We need 300 a year of the plain second way of a moving measuring bridge. It supports the bridge's free foot vertically and must not steer it. A 64 mm air pad runs on its upper face with up to 670 N, opposed by a 30 mm pad pressing up on its lower face with 110 N.

Take the inner edge of the base's machined ledge as datum. The ledge is 35 mm wide and can be machined over about 840 mm; beyond it the space below is open for the lower pad. The upper pad's centre runs 64 mm from the datum and the lower pad's 66 mm. The upper face must lie 25 mm above the ledge. The bridge moves 568 mm between its buffers, which give by up to 30 mm more at each end, and slides on from the rear, in dusty air.

Both pads need flat, parallel faces and nothing at the sides, so a plain bar does the job. I take a 100 x 30 mm extruded flat in 6061, mill it to 95 x 25 mm, then hard-anodise and lap both ways.

With the buffers pressed in, the upper pad sweeps 568 + 2 x 30 + 64 = 692 mm; a length of 700 mm leaves 4 mm at each end. The bar overhangs the ledge so that the lower pad can reach it. With 670 N acting 29 mm beyond the ledge, a 64 mm long strip sees about 3 MPa and bends by about 1 micron.

Five M8 screws stand in one row over the ledge. Their heads stay 9.5 mm clear of the upper pad, so they need no counterbores. A dowel hole in front and a slot behind locate the bar. The rear edges are bevelled by 1 mm on both ways for the pads to enter.

The part in CadQuery (millimetres):

```python
"""Track. The datum edge lies at x = 213, the ledge's face at z = 0 and the middle of the bridge's travel at y = 480; +y points to the rear."""

import cadquery as cq

WAY_LEAD_IN = 1
CLEARANCE = {3: 3.4, 4: 4.5, 5: 5.5, 6: 6.6, 8: 9, 10: 11}
LEAD_IN = 0.5

TRACK_X, TRACK_Y, TRACK_T = (215, 310), (130, 830), 25
TRACK_SCREW_X, TRACK_SCREW_YS, TRACK_DOWEL_YS = 229, range(160, 801, 160), (240, 720)
DOWEL_FIT, DOWEL_SLIDE, DOWEL_SLOT_DEPTH = 6.03, 2, 11


def bevel(z, inward):
    """The lead-in on the rear edge at height z; inward is the z direction into the track."""
    y = TRACK_Y[1]
    return (
        cq.Workplane("YZ", origin=(TRACK_X[0], 0, 0))
        .polyline([(y, z), (y - WAY_LEAD_IN, z), (y, z + inward * WAY_LEAD_IN)])
        .close()
        .extrude(TRACK_X[1] - TRACK_X[0])
    )


TRACK_DOWEL, TRACK_SLOT = [(TRACK_SCREW_X, y, 0) for y in TRACK_DOWEL_YS]

track = (
    cq.Workplane("XY", origin=(TRACK_X[0], TRACK_Y[0], 0))
    .box(TRACK_X[1] - TRACK_X[0], TRACK_Y[1] - TRACK_Y[0], TRACK_T, centered=False)
    .edges("|Y")
    .fillet(1)
    .cut(bevel(0, 1))
    .cut(bevel(TRACK_T, -1))
)

track = (
    track.faces("<Z")
    .workplane(origin=TRACK_SLOT)
    .slot2D(DOWEL_SLIDE + DOWEL_FIT, DOWEL_FIT, 90)
    .cutBlind(-DOWEL_SLOT_DEPTH)
)

track = (
    track.faces(">Z")
    .workplane(origin=(0, 0, TRACK_T))
    .pushPoints([(TRACK_SCREW_X, y) for y in TRACK_SCREW_YS])
    .hole(CLEARANCE[8])
)

track = (
    track.faces("<Z")
    .workplane(origin=TRACK_DOWEL)
    .cskHole(DOWEL_FIT, DOWEL_FIT + 2 * LEAD_IN, 90)
)

result = track
```
